This lever swings the live contact blade of a circuit breaker. Positions (x, z) in mm from its pivot, contacts open; y from the case's middle.

- It swings 18.5° on a 2 mm pin, between bosses at y −3.1 and 4.0.
- It holds two 2 mm steel pins: the drive pin at (−12.6, −3.2), bare below y 0.8, pushed down with 21 N; and the blade's pivot at (−5, −1.7), bare from y −1.6 to 0.8.
- The blade is 1.5 thick, at y 0. At z −11 its edges lie at x −3 and 0.3. A spring, 3.6 inside and 7 long, pushes it toward +x with 15 N and must keep this preload when open.
- The opening spring, 3.2 inside, lies at z 6, ends at x −1.7 and pushes toward +x with up to 15 N.
- If the contacts weld, it must stop the handle's 1.6 mm link leg from rising past (−17.3, −2.7) on the lever, against 40 N.
- It insulates the blade from the link. 2 million yearly.

Both pins must sit firmly in a lever that also insulates, so I mould it round them in PBT-GF30 V0. The drive pin is gripped over 4.35 mm and the blade's pin over 2.9 mm, with no pressing-in afterwards.

The body is a 2.9 mm plate beside the blade, 0.2 mm clear of it. The hub runs on to 6.8 mm, nearly the full space between the bosses, which keeps the lever from tilting.

Both spring seats are 5.8 mm wide and reach across the blade's plane. Each has a spigot only 1 mm high, so a spring can be snapped over it. Opposite the contact spring, a stop catches the blade's other edge. Without it the spring would relax as the contacts open, and its preload would be lost.

A claw beyond the drive pin lies over the link's leg. Its weakest section is 2.9 x 1.2 mm. With welded contacts it sees 6 x 40 x 1.25/(2.9 x 1.2²) = 72 MPa, acceptable for a rare load.

That same load sets the stop's height. The contacts meet 33 mm below the pivot, and the opening spring turns the lever the same way as the link does, so the weld holds (40 x 17.3 + 15 x 6)/33 = 23.7 N. A stop only 2 mm high, 9.6 mm below the blade's pivot, would take 23.7 x 31.3/9.6 + 15 x 9.3/9.6 = 92 N. This acts 0.95 mm from the plate, on a root of 2 x 1.5 mm: 6 x 92 x 0.95/(2 x 1.5²) = 117 MPa, where PBT-GF30 breaks at about 130 MPa cold and at less when warm. So the stop runs from z −12.3 up to −8. Its middle is then 8.45 mm below the blade's pivot and takes 104 N, but its root is 4.3 mm high and on average over 1.5 mm thick, so it sees at most 6 x 104 x 0.95/(4.3 x 1.5²) = 61 MPa.

The stop also twists the plate, as its load acts 2.4 mm from the plate's middle. Behind the stop the plate therefore reaches to x −2.5 and down to z −12.3, 0.5 mm clear of the contact spring. At the stop's top it is 5 mm wide and sees 104 x 2.4/(0.24 x 5 x 2.9²) = 25 MPa in shear.

CAD program (build123d, mm):

```python
"""Carrier. The origin is on its pivot; y 0 here is the plate's face beside the blade, at y 0.95 from the case's middle."""

from math import asin, cos, degrees, radians, sin
from build123d import *

ADD, CUT = Mode.ADD, Mode.SUBTRACT
DRAFT = 0.5
HANDLE_AT = (-8.2, 63.5)
MAIN_AT = (15, 56)
PIN = 2
BORE = 2.15
SWING = 80
CRANK = 5
LINK_L = 12.3
GUIDE, PAST_CENTRE = -63, 18  # the toggle's line, and how far the handle passes it at ON
LATCH_LEAN = 21
LATCH_TAIL = 4.6
CARRIER_Y = 0.95
BLADE_PIVOT, CONTACT_SEAT, OPENING_SEAT = (-5, -1.7), (-10, -11), (-1.7, 6)  # the blade's pivot lies beside the carrier's, so it wipes the tip


def polar(r, angle, start=(0, 0)):
    return start[0] + r * cos(radians(angle)), start[1] + r * sin(radians(angle))


CRANK_ANGLE = GUIDE - PAST_CENTRE + SWING
LINK_ANGLE = GUIDE - degrees(asin(CRANK / LINK_L * sin(radians(SWING - PAST_CENTRE))))
CRANK_AT = polar(CRANK, CRANK_ANGLE, HANDLE_AT)
EYE_AT = polar(LINK_L, LINK_ANGLE, CRANK_AT)
DRIVE_AT = polar(LATCH_TAIL, LATCH_LEAN, EYE_AT)
DRIVE = (DRIVE_AT[0] - MAIN_AT[0], DRIVE_AT[1] - MAIN_AT[1])


def outline(*points):
    """A face through points; a third number rounds that corner."""
    with BuildSketch() as face:
        Polygon(*[p[:2] for p in points], align=None)
        for p in points:
            if len(p) == 3:
                fillet(face.vertices().sort_by_distance(p[:2])[0], p[2])
    return face.sketch


def rect(x0, z0, x1, z1):
    return outline((x0, z0), (x1, z0), (x1, z1), (x0, z1))


def disc(at, d):
    with BuildSketch() as face, Locations(at):
        Circle(d / 2)
    return face.sketch


def pad(face, y0, y1, mode=ADD, angle=DRAFT):
    """Extrudes an outline from y0 to y1, narrowing by the mould's draft."""
    for f in face.faces():
        solid = Solid.extrude(Plane.XZ.offset(-y0) * f, (0, y1 - y0, 0))
        if angle:
            solid = solid.draft(solid.faces() - solid.faces().filter_by(Axis.Y), Plane((0, y0, 0), z_dir=(0, y1 - y0, 0)), angle)
        add(solid, mode=mode)


(cx, cz), (ox, oz) = CONTACT_SEAT, OPENING_SEAT
stop = outline((0.3, -12.3), (1.5, -12.3), (2.1, -10.3), (2.1, -8), (0.3, -8))  # tall, as it bears the handle's pull if the contacts weld
seats = [rect(cx - 2, cz - 2.4, cx, cz + 2.6), rect(ox, 3.8, 0.5, 8.3), stop]  # two springs, and the blade
# The claw lies over the link's leg: if the contacts stick, the handle pulls at them and cannot reach OFF.
claw = outline((-11.5, -0.7), (-18.2, -0.7, 0.5), (-18.2, -2, 0.3), (-16, -1.85, 0.5), polar(2, 215, DRIVE))
with BuildSketch() as side:
    add([disc((0, 0), 6.4), disc(DRIVE, 4.2), claw, *seats])
    add(outline(polar(2.1, 105, DRIVE), polar(2.1, 205, DRIVE), (cx - 2, -8.5), (cx - 2, cz + 1), (cx, cz + 1), (cx, -6.5, 1), (-2.5, -4, 1),
                (-2.5, -12.3), (1.5, -12.3), (2.1, -10.3), (3, -5), (3, 0), (0.5, 5), (ox, 5), (-2.4, 2)))
with BuildPart() as carrier:
    pad(side.sketch, 0, 2.9)
    pad(disc((0, 0), 4.4), 0, -3.9)
    pad(disc(DRIVE, 4), 2.9, 4.35)
    for seat in seats:
        pad(seat, 0, -2.9)
    for x, z in ((cx + 0.4, cz), (ox - 0.4, oz)):  # spigots, short enough to snap the springs over
        with Locations((x, -CARRIER_Y, z)):
            Box(1.2, 2.2, 2.1)
    pad(disc((0, 0), BORE), -4, 5, CUT, 0)
    for at in (DRIVE, BLADE_PIVOT):
        pad(disc(at, PIN), -1, 5, CUT, 0)  # moulded round both pins

result = carrier.part
```
